- Floor hatch of a toy car, over one cell. It opens only with a tool, and its fastener must stay in it when undone.
- Datum: middle of the opening, at the car's underside; z up.
- Opening 58 x 40 (x, y), in a rebate of 60.6 x 42.6, 1.2 deep.
- At x 29 the end wall has two windows, 7.6 wide at y ±10, from z 1.2 to 3.7.
- At x -35.5, y 0, a boss face at z 3.7 takes a 2.3 mm tapping screw, 12 long, with a plain neck 1.6 across under its head. The boss is wide enough at its mouth for the undone thread to turn freely. The recess round the boss face is 8.4 across. A channel 2.7 deep, 12.5 wide at the opening and 7.5 at the boss, joins it to the opening.
- Cell: 14.5 across, 52 long, along x at y -9, z 8.7. In a fall from 0.85 m it lands on the hatch with 45 N.
- A loose plug, 9 wide, lies at y 9.
- 100,000 a year.

One end hooks in and the other is screwed, so a parent handles a single screw. Two tabs, 7 mm wide, reach 2.2 mm past the edge into the windows. At the other end an ear takes the screw head in a well. Above it is a lip only 0.4 mm thick with a 2 mm hole. The 2.3 mm thread is driven through it once; after that the 1.6 mm neck turns freely and the screw cannot drop out.

The plate is ABS, 60.1 x 42.1 x 1.2 mm, with 0.25 mm of play all round. Held only at its ends, it would sag under the falling cell and pull at the tabs. Four ribs, 3 mm high, make it about ten times as stiff as the bare plate. They run to a bar across each end, which passes the load to the tabs and the ear.

The ribs also sort the bay: the cell lies between one pair and the plug between the other. The 45 N landing is to be proved by a drop test.

The part in build123d (millimetres):

```python
"""Battery door. Ribs carry the cell to a bar at each end. Two tabs hook over the floor; the ear has a thin lip, in which the screw's neck stays.
z counts from the ground, so the car's underside, the brief's datum, lies at z 14."""

import math
from build123d import *

FLOOR = 14  # ground clearance
TUB_WALL = 1.2
DRAFT, RIB_DRAFT = 1.5, 0.6  # degrees
CLEAR_D = 2.6
WELL_D = 5.2
CASE_Y = 20
BAY_X = 29
LEDGE = 1.3
DOOR_PLAY = 0.25
BAY_Y, DOOR_NECK, DOOR_BAR_H, DOOR_BAR_W = CASE_Y, 12, 2.5, 2  # the neck is as thick as the bars across the door's ends
DOOR_RIBS_Y, DOOR_RIB = (2.5, 15.5), (1, 3)  # two flank the loose plug, two the cell; thickness and height
DOOR_LIP = (2, 0.4)  # bore and thickness of the lip that keeps the screw in the door
DOOR_X, DOOR_Y = (size + LEDGE - DOOR_PLAY for size in (BAY_X, BAY_Y))
DOOR_EAR_X, DOOR_EAR_D, DOOR_EAR_H, DOOR_TABS_Y, DOOR_TAB = -35.5, 7.8, 3.7, 10, (2.2, 7, 1.3)


def slope(degrees):
    return math.tan(math.radians(degrees))


def rectangle(x0, x1, y0, y1):
    return [(x0, y0), (x1, y0), (x1, y1), (x0, y1)]


def inset(points, by):
    """A polygon with its sides moved inward: by one distance, or by one for each side."""
    sides = list(zip(points, points[1:] + points[:1]))
    turn = math.copysign(1, sum(a[0] * b[1] - b[0] * a[1] for a, b in sides))
    normals = [(turn * (a[1] - b[1]) / math.dist(a, b), turn * (b[0] - a[0]) / math.dist(a, b)) for a, b in sides]
    by = by if isinstance(by, list) else [by] * len(points)
    moved = []
    for k, (x, y) in enumerate(points):
        (ax, ay), (bx, by_), a, b = normals[k - 1], normals[k], by[k - 1], by[k]
        det = ax * by_ - ay * bx
        moved.append((x + (a * by_ - b * ay) / det, y + (ax * b - bx * a) / det) if abs(det) > 1e-6 else (x + a * ax, y + a * ay))
    return moved


def contour(points, blend=0.0, smooth=()):
    """A closed wire through points in space. It curves through those listed in smooth; the other corners are blended."""
    points = [Vector(p) for p in points]
    corners = [k for k in range(len(points)) if k not in smooth]
    runs = [(points + points)[a:b + 1] for a, b in zip(corners, corners[1:] + [corners[0] + len(points)])]
    sides = [Edge.make_line(*run) if len(run) == 2 else Edge.make_spline(run) for run in runs]
    if not blend:
        return Wire(sides)
    sides = [side.trim(cut := min(blend / side.length, 0.4), 1 - cut) for side in sides]
    bends = [Edge.make_bezier(a @ 1, run[-1], b @ 0) for a, b, run in zip(sides, sides[1:] + sides[:1], runs)]
    return Wire([edge for pair in zip(sides, bends) for edge in pair])


def prism(plan, z0, z1, draft=DRAFT, blend=0.0, wall=0.0, past=0.0):
    """The plan at z0, drawn up or down to z1 and narrowing by the draft. wall moves its sides in, past starts it before z0."""
    bowed = [k for k, (x, _) in enumerate(plan) if x == 0]
    ends = [(z0 - math.copysign(past, z1 - z0), wall - past * slope(draft)), (z1, wall + abs(z1 - z0) * slope(draft))]
    return Solid.make_loft([contour([(x, y, z) for x, y in inset(plan, by)], blend, bowed) for z, by in ends], ruled=True)


def pair(*shapes):
    """Shapes of the right side, and their mirror images."""
    return [*shapes, *(shape.mirror(Plane.YZ) for shape in shapes)]


def door_neck():
    """The plan of the neck between the door and its ear."""
    half = [(DOOR_EAR_X, DOOR_EAR_D / 2 - 0.4), (-DOOR_X, DOOR_NECK / 2), (1 - BAY_X, DOOR_NECK / 2)]
    return half + [(x, -y) for x, y in reversed(half)]


(reach, wide, high), (rib_t, rib_h), top, end = DOOR_TAB, DOOR_RIB, FLOOR + TUB_WALL, BAY_X - 0.4
bar, span = FLOOR + DOOR_BAR_H, DOOR_RIBS_Y[-1] + rib_t
with BuildPart() as door:
    with BuildSketch(Plane.XY.offset(FLOOR)):
        RectangleRounded(2 * DOOR_X, 2 * DOOR_Y, 0.8)
    extrude(amount=TUB_WALL)
    add([prism(door_neck(), FLOOR, bar, RIB_DRAFT), *pair(prism(rectangle(end - DOOR_BAR_W, end, -span, span), top - 0.5, bar))])
    add([prism(rectangle(0.3 - end, end - 0.3, way * y - rib_t / 2, way * y + rib_t / 2), top + rib_h, top - 0.5, -DRAFT)
         for y in DOOR_RIBS_Y for way in (1, -1)])
    with BuildSketch(*(Plane((DOOR_X, y, top), x_dir=(1, 0, 0), z_dir=(0, -1, 0)) for y in (DOOR_TABS_Y, -DOOR_TABS_Y))):
        Polygon((-3, -0.5), (0, -0.5), (0, 0.15), (reach - 0.5, 0.15), (reach, 0.5), (reach, high), (-2, high), align=None)
    extrude(amount=wide / 2, both=True)
    with BuildSketch(Plane.XY.offset(FLOOR)):
        with Locations((DOOR_EAR_X, 0)):
            Circle(DOOR_EAR_D / 2)
    extrude(amount=DOOR_EAR_H, taper=DRAFT)
    with Locations(Plane((DOOR_EAR_X, 0, FLOOR), z_dir=(0, 0, -1))):
        CounterBoreHole(CLEAR_D / 2, (WELL_D - 0.2) / 2, DOOR_EAR_H - TUB_WALL, DOOR_EAR_H - DOOR_LIP[1])
        Hole(DOOR_LIP[0] / 2)

result = door.part
```
